Rear half of a liquid-dispensing head that slides upright in a guide. Datum: parting plane y = 0 (rear positive), middle x = 0, underside z = 0.

- Front half: 39 x 132 mm at the parting plane. Its two 5 mm pegs, for 2.2 mm screws, end at y = -6, at (x, z) = (-12, 9) and (12, 100).
- The pegs pass a plate with its rear face at y = -8.7; press it home.
- Guide: 39.4 mm wide, 18.4 deep behind the parting plane; travel 95.
- Underside grips a sleeve at x = 8: neck 15 mm, groove 2.1 high. Stop it turning by its flat at y = 7.6.
- Top grips two 9.5 mm unions at x = -1 and -11.5.
- Locate a board, 34.4 x 1.6, top at z = 23.6, rear edge y = 12.5; and a plate, 34 x 2, centred at z = 121.
- A 7 mm flat cable, on edge at x = 1, stays with the guide and enters throughout the travel, its middle between z = 9 and z = 104.
- Water and acetone splashes. 400 a year.

Many small seats in a thin case, wetted by acetone, point to moulded polypropylene. Everything is shaped to release along y: 2 mm walls, about 0.6° of draft, and ribs 1.2 mm thick at their edges.

The shell is 18 mm deep, which leaves 0.4 mm in the guide. Its floor fits the sleeve's groove, with a half-round 15 mm seat; the top has two of 9.7 mm. A level rib lies against the sleeve's flat.

Two 8 mm bosses run forward to y = -8.4, 0.3 mm short of the plate. Each takes the front half's peg in a 5.2 mm socket, whose floor lies 3 mm from the plate. The pegs stand 2.7 mm out of the plate; with the floor only as far away, one that is moulded a little long would stop on it and leave the plate loose. The two halves meet at y = 0, so a boss that just reached the plate would leave it loose if moulded a little short, and hold the halves apart if moulded a little long. Each boss therefore has three pointed ribs, 0.6 mm high, on its end. Their points reach 0.3 mm past the plate's face; the screws crush them against the plate until the halves meet, and the 0.3 mm between boss and plate gives the crushed plastic room. From behind, a 5.4 mm well leads the screw to a seat 1.6 mm thick, so no head stands out to scrape the guide.

Board and union plate slide between pairs of side ribs with 0.35 mm of play at the ribs' edges, which draft narrows to 0.24 at the board's rear edge and 0.15 at the plate's; two stops end 0.1 mm behind the board. The cable needs 95 + 7 = 102 mm, so its slot is 2 mm wide and 104 long.

The model, in CadQuery:

```python
"""Head back."""

import math
import cadquery as cq

BOARD_T = 1.6
BACK = (0, 1, 0)
FRONT = (0, -1, 0)
UP = (0, 0, 1)


def pair(middle, span):
    return middle - span / 2, middle + span / 2


def tan(degrees):
    return math.tan(math.radians(degrees))


MOULD_DRAFT = 1
POD_SCREW_HOLE = 2.5
CLAMP_NUT_T = 4
NUT_PLAY = 0.3
HEAD_W = 39
HEAD_H = 132
HEAD_FRONT = 17
HEAD_BACK = 18
HEAD_WALL = 2
HEAD_TOP_R, HEAD_FOOT_R, HEAD_EDGE = 6, 2.8, 2.5
LEAD_SLOT_X = 1
LEAD_SLOT_W = 2
LEAD_SLOT_Z = (4.5, 108.5)
OUTLET_X = 8
VALVE_PLATE_T = 2
VALVE_Y = HEAD_WALL - HEAD_FRONT + CLAMP_NUT_T + NUT_PLAY + VALVE_PLATE_T
SHELL_SCREWS, SHELL_PEG_D, SHELL_PEG_Y, SHELL_BOSS_D = [(-12, 9), (12, 100)], 5, -6, 8
SHELL_SEAT, HEAD_RIB, SHELL_PEG_HOLE = 1.6, 1.2, SHELL_PEG_D + 0.2
SHELL_SOCKET_Y = SHELL_PEG_Y + 0.3  # the sockets' floor, clear of a peg that is moulded long
SHELL_BOSS_Y = VALVE_Y + 0.3  # the bosses' ends, clear of the plate, so that the crushed ribs have room
CRUSH_RIB_R, CRUSH_RIB_W, CRUSH_RIB_H = (2.8, 3.8), 0.7, 0.6  # from the boss's middle; width at the root; height, 0.3 past the plate's face
LINE_XS = (-1, -11.5)
UNION_L = 22
UNION_SEAT = 9.7
UNION_Z, UNION_PLATE, UNION_PLATE_T = HEAD_H - UNION_L / 2, (34, -9.5, 15.3), 2  # the plate forks the unions' flats: width, front, back
GROOVE_PLAY = 0.35  # for the sensor board and the union plate
SLEEVE_NECK = 15
SLEEVE_KEY = (7.75, 7)
SENSOR_SIZE, SENSOR_AT = (34.4, 21), (0, 2, 23.6)  # its parts hang below it
SENSOR_STOP_SPAN, SENSOR_STOP_H, SENSOR_STOP_Y = 28, 4, SENSOR_AT[1] + SENSOR_SIZE[1] / 2 + 0.1


def peg(point, way, d, length, draft=0):
    """A round boss from this point on; draft narrows it as it goes."""
    if draft:
        return cq.Solid.makeCone(d / 2, d / 2 - length * tan(draft), length, cq.Vector(*point), cq.Vector(*way))
    return cq.Solid.makeCylinder(d / 2, length, cq.Vector(*point), cq.Vector(*way))


def head_body(wall=0):
    """The back half of the head from its parting plane; with a wall, the room in it."""
    top, foot = HEAD_TOP_R - wall, max(HEAD_FOOT_R - wall, 1)
    profile = (
        cq.Sketch()
        .rect(HEAD_H - 2 * wall, HEAD_W - 2 * wall)
        .vertices("<X")
        .fillet(foot)
        .reset()
        .vertices(">X")
        .fillet(top)
        .reset()
    )
    return (
        cq.Workplane("ZX", origin=(0, 0, HEAD_H / 2))
        .placeSketch(profile)
        .extrude(HEAD_BACK - wall, taper=MOULD_DRAFT * 0.6)
        .faces(">Y")
        .edges()
        .fillet(HEAD_EDGE - wall)
    )


def shell_rib(xs, z, start, end):
    """A level rib from a shell's wall at y = start to its edge at y = end."""
    lean = abs(end - start) * tan(MOULD_DRAFT / 2)
    width = xs[1] - xs[0]
    return (
        cq.Workplane("ZX", origin=(sum(xs) / 2, start, z))
        .rect(HEAD_RIB + 2 * lean, width + 2 * lean)
        .workplane(offset=end - start)
        .rect(HEAD_RIB, width)
        .loft(ruled=True)
    )


SIDE_X = HEAD_W / 2 - 1.2  # within the side walls


def shell_grooves(body, z, thickness, width, start, end):
    """Two ribs on each side wall, between which a plate slides."""
    for side in (1, -1):
        for level in pair(z, thickness + HEAD_RIB + GROOVE_PLAY):
            body = body.union(shell_rib(sorted((side * SIDE_X, side * (width / 2 - 1))), level, start, end))
    return body


def crush_rib(x, z, turn):
    """A pointed rib on the end of the boss at (x, z), running outward at that angle; the screw crushes it against the plate."""
    out = cq.Vector(math.cos(math.radians(turn)), 0, math.sin(math.radians(turn)))
    near, far = CRUSH_RIB_R
    plane = cq.Plane(cq.Vector(x, SHELL_BOSS_Y, z) + out * near, cq.Vector(*FRONT).cross(out), out)
    return (
        cq.Workplane(plane)
        .polyline([(-CRUSH_RIB_W / 2, 0), (CRUSH_RIB_W / 2, 0), (0, CRUSH_RIB_H)])
        .close()
        .extrude(far - near)
    )


inside, seat = HEAD_BACK - HEAD_WALL, SHELL_SOCKET_Y + SHELL_SEAT
part = head_body().cut(head_body(HEAD_WALL))
part = shell_grooves(part, UNION_Z, UNION_PLATE_T, UNION_PLATE[0], inside + 0.5, 4)
part = shell_grooves(part, SENSOR_AT[2] - BOARD_T / 2, BOARD_T, SENSOR_SIZE[0], inside + 0.5, 6)
for x in pair(0, SENSOR_STOP_SPAN):
    part = part.union(
        cq.Workplane("XZ", origin=(x, inside, SENSOR_AT[2] - BOARD_T / 2))
        .rect(HEAD_RIB, SENSOR_STOP_H)
        .extrude(inside - SENSOR_STOP_Y, taper=MOULD_DRAFT)
    )
part = part.union(shell_rib(pair(OUTLET_X, 11), SLEEVE_KEY[1], inside + 0.5, SLEEVE_KEY[0]))

for x, z in SHELL_SCREWS:
    end = (x, SHELL_BOSS_Y, z)
    part = part.union(cq.Workplane(obj=peg(end, BACK, SHELL_BOSS_D, inside + 0.5 - SHELL_BOSS_Y, -MOULD_DRAFT * 0.6)))
    part = part.cut(cq.Workplane(obj=peg(end, BACK, SHELL_PEG_HOLE, SHELL_SOCKET_Y - SHELL_BOSS_Y, MOULD_DRAFT * 0.6)))
    for turn in (0, 120, 240):
        part = part.union(crush_rib(x, z, turn))
    part = part.cut(cq.Workplane(obj=peg((x, HEAD_BACK, z), FRONT, SHELL_PEG_D + 0.4, HEAD_BACK - seat, MOULD_DRAFT * 0.6)))
    part = part.cut(cq.Workplane(obj=peg((x, seat, z), FRONT, POD_SCREW_HOLE, SHELL_SEAT)))

part = part.cut(
    cq.Workplane("XZ", origin=(LEAD_SLOT_X, inside, sum(LEAD_SLOT_Z) / 2))
    .slot2D(LEAD_SLOT_Z[1] - LEAD_SLOT_Z[0], LEAD_SLOT_W, 90)
    .extrude(-HEAD_WALL)
)

# Half-round seats on the parting plane, for the sleeve and the two unions.
part = part.cut(cq.Workplane(obj=peg((OUTLET_X, 0, -1), UP, SLEEVE_NECK, HEAD_WALL + 2)))
for x in LINE_XS:
    part = part.cut(cq.Workplane(obj=peg((x, 0, HEAD_H - 8), UP, UNION_SEAT, 9)))

result = part
```
